Closes each end of an upright moving frame; the lower one carries the tool. Depths count forward from the carriage face that the frame passes, widths from the centre.
- Two 12 mm shafts at ±38 mm, 17 mm deep, held without play or marks. Their spacing must match the guides, or the slide binds.
- Rack carrier: 29 mm wide, 18 to 32.5 mm deep with its teeth. It ends 4.2 mm short of the tool face.
- A steel strip, 37 x 12 x 4 mm, is screwed across the carrier's end, 21.5 mm deep. It must hold the plate on and stay below the tool face.
- Tool: four M5 threads on 45 x 20 mm, centred 19 mm deep, in a flat face.
- Load: 60 N hanging and 10 N sideways. The plate is also the end stop.
- 600 a year.

The plate is 6061, milled 100 x 30 x 12 mm. It begins 4 mm in front of the carriage face, so it passes freely.

The shaft bores are reamed to 12 mm H7 and placed within 0.02 mm, since neither shaft can float. A slit 4.5 mm wide runs from each bore to the back, and an M3 screw from the flank closes it. That grips the shaft all round, where a set screw would mark it.

The carrier passes through a window 29.4 mm wide. Round its outer end is a recess for the strip, 4.2 mm deep, which leaves a ledge of 4 mm on each side. A hanging load pulls the ledges against the strip, so the load goes straight to the carrier and doesn't rely on the clamps' friction. The strip ends 0.2 mm below the tool face.

The rack's teeth leave only 1.2 mm of metal in front of the window; the 8.5 mm bar behind it joins the two halves.

The part in FreeCAD (millimetres):

```python
"""Z end plate, drawn with its tool face up; the lower one is turned over. The carriage face is y = 0, and depths run toward -y."""

import FreeCAD as App
import Part
from FreeCAD import Vector
from math import radians, sin, tan

UP = (0, 0, 1)
SIDES = (1, -1)
PITCH = {3: 0.5, 4: 0.7, 5: 0.8, 6: 1.0}  # ISO 261 coarse
CLEARANCE = {3: 3.4, 4: 4.5, 5: 5.5, 6: 6.6}  # ISO 273 medium
HEAD_SEAT = {3: 6, 4: 7.5, 5: 9.5, 6: 11}
LEAD_IN = 0.3
WINDOW_R = 2.3


class Holes:
    """Like holes in one face. kind: drilled, tapped or reamed; seat: a counterbore's diameter and depth."""

    def __init__(self, kind, face, at, d, depth, through=False, seat=()):
        self.kind = kind
        self.face = face
        self.at = at
        self.d = d
        self.depth = depth
        self.through = through
        self.seat = seat

    @property
    def core(self):
        """Diameter and depth of the drilling before a tap or reamer."""
        if self.kind == "tapped":
            return self.d - PITCH[self.d], self.depth + 3 * PITCH[self.d]
        return round(self.d - 0.2, 1), self.depth + 1


def screw_holes(m, face, at, depth, sunk=0):
    return Holes("drilled", face, at, CLEARANCE[m], depth, True, (HEAD_SEAT[m], sunk) if sunk else ())


CORNERS = [(s, t) for t in SIDES for s in SIDES]
Z_WIDTH, Z_DEPTH, Z_SLOPE, Z_CORNER_R = 100, 34, 20, 7
Z_SHAFT_SPACING = 76
Z_SHAFT_Y = -17
Z_END_T = 12
Z_END_BACK = 4
Z_END_FLAT = 46
Z_END_BACK_R = 1
Z_END_SLIT = 4.5
Z_CLAMP_Y, Z_CLAMP_SUNK, Z_CLAMP_THREAD = -8, 3.5, 20.5
TOOL_HOLES, TOOL_Y = (45, 20), -19  # the gripper's face, M5
CARRIER_W = 29
PORT_Y = -21.5
KEEPER_SIZE, KEEPER_R = (37, 12, 4), 2.5
KEEPER_RECESS = (KEEPER_SIZE[0] + 0.4, KEEPER_SIZE[1] + 0.4, KEEPER_R)
KEEPER_SUNK = KEEPER_SIZE[2] + 0.2
Z_WINDOW = (CARRIER_W + 0.4, -12.5, -32.8)  # width, back and front
Z_END_BORES = Holes("reamed", UP, [(s * Z_SHAFT_SPACING / 2, Z_SHAFT_Y, Z_END_T) for s in SIDES], 12, Z_END_T, True)
Z_END_TOOL_THREADS = Holes("tapped", UP, [(s * TOOL_HOLES[0] / 2, TOOL_Y + t * TOOL_HOLES[1] / 2, Z_END_T) for s, t in CORNERS], 5, Z_END_T, True)
Z_END_CLAMP_HOLES = [screw_holes(3, (s, 0, 0), [(s * Z_WIDTH / 2, Z_CLAMP_Y, Z_END_T / 2)], (Z_WIDTH - Z_SHAFT_SPACING - Z_END_SLIT) / 2, Z_CLAMP_SUNK) for s in SIDES]
Z_END_CLAMP_THREADS = [Holes("tapped", h.face, h.at, 3, Z_CLAMP_THREAD) for h in Z_END_CLAMP_HOLES]


def lead_in(d, mouth, out):
    return Part.makeCone(d / 2, d / 2 + LEAD_IN, LEAD_IN, mouth - out * LEAD_IN, out)


def sink(piece, *groups):
    """Cuts these holes into the piece. Fits get a lead-in at each mouth."""
    for holes in groups:
        out = Vector(*holes.face)
        for p in holes.at:
            mouth = Vector(*p)
            tools = [Part.makeCylinder(holes.d / 2, holes.depth, mouth, -out)]
            if holes.seat:
                seat_d, sunk = holes.seat
                tools.append(Part.makeCylinder(seat_d / 2, sunk + holes.depth, mouth - out * sunk, out))
            if holes.kind in ("tapped", "reamed") and not holes.through:
                tools.append(Part.makeCylinder(holes.core[0] / 2, holes.core[1], mouth, -out))
            if holes.kind == "reamed":
                tools.append(lead_in(holes.d, mouth, out))
                if holes.through:
                    tools.append(lead_in(holes.d, mouth - out * holes.depth, -out))
            for tool in tools:
                piece = piece.cut(tool)
    return piece


def rounded(corners, radius):
    """A face through these corners, rounded by one radius or by a radius for each."""
    radii = radius if isinstance(radius, list) else [radius] * len(corners)
    points = [Vector(x, y, 0) for x, y in corners]
    bends = []
    for i, (p, r) in enumerate(zip(points, radii)):
        if not r:
            bends.append([p])
            continue
        u = (points[i - 1] - p).normalize()
        v = (points[(i + 1) % len(points)] - p).normalize()
        half_angle = u.getAngle(v) / 2
        reach = r / tan(half_angle)
        middle = p + (u + v).normalize() * (r / sin(half_angle) - r)
        bends.append([p + u * reach, middle, p + v * reach])
    edges = []
    for i, bend in enumerate(bends):
        if len(bend) == 3:
            edges.append(Part.Arc(*bend).toShape())
        edges.append(Part.LineSegment(bend[-1], bends[(i + 1) % len(bends)][0]).toShape())
    return Part.Face(Part.Wire(edges))


def mirrored(half):
    """The corners of an outline that is symmetric about its second axis."""
    return half + [(-u, v) for u, v in reversed(half)]


def crowned_outline(back, flat, back_r):
    """The plate's outline (x, y): a flat front that slopes away to rounded flanks."""
    flank = Z_DEPTH - (Z_WIDTH - flat) / 2 * tan(radians(Z_SLOPE))
    radii = [back_r, Z_CORNER_R, 0]
    return rounded(mirrored([(Z_WIDTH / 2, -back), (Z_WIDTH / 2, -flank), (flat / 2, -Z_DEPTH)]), radii + radii[::-1])


width, back, front = Z_WINDOW
plate = crowned_outline(Z_END_BACK, Z_END_FLAT, Z_END_BACK_R).extrude(Vector(0, 0, Z_END_T))
window = rounded(mirrored([(width / 2, back), (width / 2, front)]), WINDOW_R)
plate = plate.cut(window.extrude(Vector(0, 0, Z_END_T)))
for s in SIDES:
    corner = Vector(s * Z_SHAFT_SPACING / 2 - Z_END_SLIT / 2, Z_SHAFT_Y, 0)
    plate = plate.cut(Part.makeBox(Z_END_SLIT, -Z_SHAFT_Y, Z_END_T, corner))

length, breadth, corner_r = KEEPER_RECESS
recess = rounded(mirrored([(length / 2, PORT_Y + breadth / 2), (length / 2, PORT_Y - breadth / 2)]), corner_r)
recess.translate(Vector(0, 0, Z_END_T - KEEPER_SUNK))
plate = plate.cut(recess.extrude(Vector(0, 0, KEEPER_SUNK)))

plate = sink(plate, Z_END_BORES, Z_END_TOOL_THREADS, *Z_END_CLAMP_HOLES, *Z_END_CLAMP_THREADS)

result = plate.removeSplitter()
Part.show(result)
```
